Each arm of a cargo drone folds down at a hinge. This part locks the hinge for flight and is worked by hand, often in gloves. Distances run along the arm from the hinge pin, outboard positive.

- Inner half: male thread M64 x 2 from -26 to 0.
- Outer half: 61.6 mm diameter up to 17, then a cone at 30° to the axis down to 57 mm, then a plain 57 mm cylinder. A collar on it begins at 99, and the eyes on its two sides at 97.5.
- The part must pull the halves together without play, then move outboard clear of the hinge and stay on the arm.
- Against loosening, the outer half has thirty 4.2 mm holes round it at 26. An M6 index plunger with a 3 mm pin is to engage them.
- Load: 490 N of lift 865 mm out; the arm's weight gives about 40 N m the other way.
- Rain and dust. 240 a year.

The halves have to close without play and open by hand, so I make a union nut: a thread at one end and a matching 30° cone at the other. Screwing it inboard draws the outer half home.

It is turned from 7075 and hard anodised, because the thread and cone rub at every folding. The thread runs from -27 to 1 and covers the whole male thread. Beyond the cone a 57.2 mm lip slides on the 57 mm cylinder, so the sleeve stays centred when it is off the thread. At 58 mm long it can move 48 mm outboard, clear of the joint, and still stop short of the collar.

Fourteen milled flutes, 1.8 mm deep, give gloves a grip. They leave 2.2 mm of wall over the thread. A 78 mm rim keeps 7 mm round the thread's mouth. The plunger screws through the lip, where the wall is thick enough for an M6 thread.

The part in CadQuery (millimetres):

```python
"""Lock sleeve."""

import math
import cadquery as cq


def tan(a):
    return math.tan(math.radians(a))


SOCKET_D = 57
LOCK_D = 64
LOCK_L = 26
CONE_D = 61.6
CONE_X = 17
CONE = 30
SLEEVE_D = 72
SLEEVE_RIM_D = 78
SLEEVE_X = (-LOCK_L - 1, 31)
SLEEVE_RIM = 9
THREAD_X = 1
SLEEVE_BORE, SLEEVE_LIP = 61.84, SOCKET_D + 0.2  # the bore is the thread's core
FLUTES, FLUTE_D, FLUTE_DEPTH = 14, 12.7, 1.8
INDEX_X = 26
SLEEVE_CONE = [(CONE_X + (CONE_D - d) / 2 / tan(CONE), d) for d in (SLEEVE_BORE, SLEEVE_LIP)]
SLEEVE_OUT = [(SLEEVE_X[0], SLEEVE_RIM_D - 2), (SLEEVE_X[0] + 1, SLEEVE_RIM_D), (SLEEVE_X[0] + SLEEVE_RIM, SLEEVE_RIM_D),
              (SLEEVE_X[0] + SLEEVE_RIM, SLEEVE_D), (SLEEVE_X[1] - 2, SLEEVE_D), (SLEEVE_X[1], SLEEVE_D - 4)]
SLEEVE_IN = [(SLEEVE_X[0], LOCK_D + 1), (SLEEVE_X[0] + 0.5, LOCK_D), (THREAD_X, LOCK_D), (THREAD_X, SLEEVE_BORE), *SLEEVE_CONE, (SLEEVE_X[1], SLEEVE_LIP)]
INDEX_D, INDEX_DEPTH = 6, (SLEEVE_D - SLEEVE_LIP) / 2


def turned(outside, inside):
    """A round piece along X from two lists of (place along the axis, diameter)."""
    points = [(s, d / 2) for s, d in outside + inside[::-1]]
    return cq.Workplane("XY").polyline(points).close().revolve(360, (0, 0, 0), (1, 0, 0))


def make_lock_sleeve():
    flutes = (
        cq.Workplane("YZ")
        .workplane(offset=SLEEVE_X[0] + SLEEVE_RIM)
        .polarArray(SLEEVE_D / 2 - FLUTE_DEPTH + FLUTE_D / 2, 0, 360, FLUTES)
        .circle(FLUTE_D / 2)
        .extrude(SLEEVE_X[1] - SLEEVE_X[0])
    )
    index_hole = (
        cq.Workplane("XZ", origin=(INDEX_X, SLEEVE_D / 2 + 0.4, 0))
        .circle(INDEX_D / 2)
        .extrude(INDEX_DEPTH + 0.8)
    )
    return turned(SLEEVE_OUT, SLEEVE_IN).cut(flutes).cut(index_hole)


result = make_lock_sleeve()
```
